Closing the rear of an 80 mm air cylinder, this cover holds 15 bar at proof and backs a rubber stop ring that can strike with 15.4 kN. Its inner face is the datum: it sits in an 82 mm seat with a 78 x 2 O-ring, the seat narrows to the 80 mm bore in a cone 30° from the axis, an 82 mm bore circlip bears on it 6 mm further out and leaves at least 60 mm open in the middle, and the machine's mounting surface may lie at 12 mm. The stop ring, 70 mm outside and 6 mm thick, has a 48 mm hole 1.5 mm high that widens to 50, and must stay on without screws; the piston's nut, 24.2 mm across corners, and its stud reach up to 4.5 mm past the datum, and 3,000 covers are made a year.

Casting would need a die for a piece that is entirely round, so at 3,000 a year it is turned from 6061-T6 bar in two chuckings. The outside is painted, with the fits masked.

The rim is 6 mm thick and 0.1 mm smaller than its seat. The O-ring groove lies toward the air side: a 1 mm land there retains the ring and has a cone that stops the cover in the body, while the 2.35 mm land on the other side bears on the circlip.

The nut needs a pocket 28 mm wide and 5.5 mm deep, which leaves 1 mm beyond the stud's deepest place. That would leave only 0.5 mm of floor in a 6 mm cover, so a 38 mm boss adds 2.5 mm outside and makes it 3. It passes through the open circlip and stays below the mounting surface.

A bead 49.6 mm across, over a 48 mm neck, snaps into the stop ring. The floor's strength is to be shown at proof pressure, and the whole cover's under the 15.4 kN strike, which is nearly twice the 7.9 kN that proof pressure puts on it.

The model, in CadQuery:

```python
"""Rear cover. z = 0 is the inner face."""

import math
import cadquery as cq

CHAMFER = 0.5  # mouth of the nut pocket
EDGE = 0.2  # broken edges of turned pieces
MOUTH_D = 82  # the cover's seat in the body
MOUTH_L = 12  # end face to the inner face of a cover
LEAD_ANGLE = 30  # the cone on the rim, from the axis
RING_LIP = 3.5  # end face to retaining ring
RING_T = 2.5
COVER_PLAY, COVER_CONE = 0.1, 0.4  # the cone on the rim leads it in and stops it in the body
COVER_T = MOUTH_L - RING_LIP - RING_T
BOSS_D, BOSS_H, BOSS_R = 38, 2.5, 1
NUT_POCKET_D, NUT_POCKET_L = 28, 5.5  # room for the piston nut under the boss, also with the bumper pressed in
CORD_GROOVE_H = 1.6
CORD_GROOVE_W = 2.65
AIR_LAND = 1  # beside a cover's gasket; the thick land bears on the retaining ring
RING_LAND = COVER_T - CORD_GROOVE_W - AIR_LAND
BUMPER_FOOT = 1.5
NECK_D, BEAD_D, BEAD_TOP = 48, 49.6, 2.5  # a bumper snaps over this bead, and stands 3.5 above it
BARB = (BEAD_D - NECK_D) / 2


def tan(degrees):
    return math.tan(math.radians(degrees))


def lead(width):
    """The length of a lead-in that narrows by this width a side."""
    return width / tan(LEAD_ANGLE)


def circles(part, d, z):
    """The round edges of one diameter about Z, at one height."""
    return part.edges("%CIRCLE").filter(lambda e: abs(e.radius() - d / 2) < 1e-4 and abs(e.Center().z - z) < 1e-4).vals()


def cover_rim():
    """The cover's rim, from the face that bears on the retaining ring, at z = 0, to the air side."""
    r, floor, roof = (MOUTH_D - COVER_PLAY) / 2, MOUTH_D / 2 - CORD_GROOVE_H, RING_LAND + CORD_GROOVE_W
    return [(r - EDGE, 0), (r, EDGE), (r, RING_LAND), (floor, RING_LAND), (floor, roof), (r, roof), (r, COVER_T - lead(COVER_CONE)), (r - COVER_CONE, COVER_T)]


def bumper_bead(z, way):
    """The spigot that keeps a bumper, standing on the face at z."""
    return [(NECK_D / 2, z), (NECK_D / 2, z + way * BUMPER_FOOT), (BEAD_D / 2, z + way * BUMPER_FOOT), (BEAD_D / 2, z + way * (BEAD_TOP - BARB)), (NECK_D / 2, z + way * BEAD_TOP)]


top, rim = COVER_T + BOSS_H, [(r, COVER_T - z) for r, z in reversed(cover_rim())]
cover = (
    cq.Workplane("XZ")
    .polyline([
        (0, NUT_POCKET_L), (NUT_POCKET_D / 2, NUT_POCKET_L), (NUT_POCKET_D / 2, -BEAD_TOP), *reversed(bumper_bead(0, -1)),
        *rim, (BOSS_D / 2, COVER_T), (BOSS_D / 2, top), (0, top)])
    .close()
    .revolve(360, (0, 0, 0), (0, 1, 0))
)
cover = cover.newObject(
    circles(cover, BOSS_D, COVER_T) + circles(cover, BOSS_D, top) + circles(cover, NUT_POCKET_D, NUT_POCKET_L)
).fillet(BOSS_R)
cover = cover.newObject(circles(cover, NUT_POCKET_D, -BEAD_TOP)).chamfer(CHAMFER)

result = cover
```
